This part anchors a breaker truck's racking screw to the panel. Count from the screw's axis, y sideways.

- The screw's 16 mm journal turns in two flanged bushes, 18 outside. Its thrust faces are 32.2 apart; each flange takes 1.
- Two guide rods, 16 across, end in your rear face at y ±46.
- Two sprung bolts, 16 across and 108 long, shoot out by 20 into catch plates, their tips then at y ±220. Each spring needs 40. Stems of 10 stand forward from each bolt, at y 126 and 166 when it is out.
- Two pins, 6 across, slide along x at y ±61, with 9 mm springs at the rear.
- Flat slides pass over your front face.

Racking puts 1,200 N on the catch plates. A crank forced against its end stop puts 9 kN on your middle, which both guide rods return.

Pan 28 above the axis, floor 32 below. 1,500 a year.

Nearly everything here is a bore, so I start from solid bar: S235, 40 x 30, sawn to 400, drilled, milled and zinc-plated. The 30 follows from the screw's thrust faces. The 40 leaves 12 above and below the bolts.

The middle is weakest, where the 18 mm bore leaves 22 of the height. A forced crank bends it with 4,500 N × 46 mm / 3,300 mm³ = 63 MPa.

Each bolt has a blind bore that starts 72 from the centre. Its floor is the spring's seat, and 88 of bore still guide the bolt when it is out. Slots of 30 x 10.4 let the stems move by 20, and their ends stop the bolts both ways.

The guide rods sit 10 deep in the rear face, which places them squarely. Their screws come from the front with the heads sunk, so that the slides pass over them. Behind each 6.2 pin hole a pocket, 10 across and 20 deep, takes the pin's spring.

CAD program (OpenSCAD, mm):

```openscad
// Crossbar.

$fn = 96;

SIDES = [-1, 1];
CLEAR_8 = 9;  // ISO 273, medium
BUSH_WALL = 1;  // wrapped bushes to ISO 3547
CROSSBAR_X = [283, 313];
CROSSBAR_HALF = 200;
CROSSBAR_HIGH = 40;
LOCK_D = 16;
LOCK_FLOOR = 72;
LOCK_TRAVEL = 20;
KNOB_Y = 126;
SLIDE_SCREW_Y = 166;
LOCK_STEMS = [KNOB_Y, SLIDE_SCREW_Y];
LOCK_STEM_D = 10;
LOCK_PIN_Y = 61;
LOCK_PIN_D = 6;
LOCK_PIN_POCKET = [10, 20];  // diameter, depth
GUIDE_Y = 46;
GUIDE_D = 16;
JOURNAL_D = 16;
ROD_SEAT = 10;
ROD_SCREW_SEAT = [15, 9];  // diameter, depth
KNOB_SLOT = 10.4;

half = (CROSSBAR_X[1] - CROSSBAR_X[0]) / 2;
eps = 0.01;

// A hole along x, between two values of x.
module hole(d, start, end) {
    translate([start, 0, 0])
        rotate([0, 90, 0])
            cylinder(d = d, h = end - start);
}

// A hole that runs through the bar along x.
module through(d) {
    hole(d, -half - eps, half + eps);
}

// A slot along y, from the middle of the bar out through its front.
module slot(length, width) {
    hull()
        for (s = SIDES)
            translate([0, s * (length - width) / 2, 0])
                hole(width, 0, half + eps);
}

difference() {
    cube([2 * half, 2 * CROSSBAR_HALF, CROSSBAR_HIGH], center = true);

    through(JOURNAL_D + 2 * BUSH_WALL);

    for (s = SIDES) {
        translate([0, s * GUIDE_Y, 0]) {
            through(CLEAR_8);
            hole(GUIDE_D, -half - eps, -half + ROD_SEAT);
            hole(ROD_SCREW_SEAT[0], half - ROD_SCREW_SEAT[1], half + eps);
        }

        translate([0, s * LOCK_FLOOR, 0])
            rotate([-90 * s, 0, 0])
                cylinder(d = LOCK_D, h = CROSSBAR_HALF - LOCK_FLOOR + eps);

        translate([0, s * LOCK_PIN_Y, 0]) {
            through(LOCK_PIN_D + 0.2);
            hole(LOCK_PIN_POCKET[0], -half - eps, -half + LOCK_PIN_POCKET[1]);
        }

        for (stem = LOCK_STEMS)
            translate([0, s * (stem - LOCK_TRAVEL / 2), 0])
                slot(LOCK_TRAVEL + LOCK_STEM_D, KNOB_SLOT);
    }
}
```
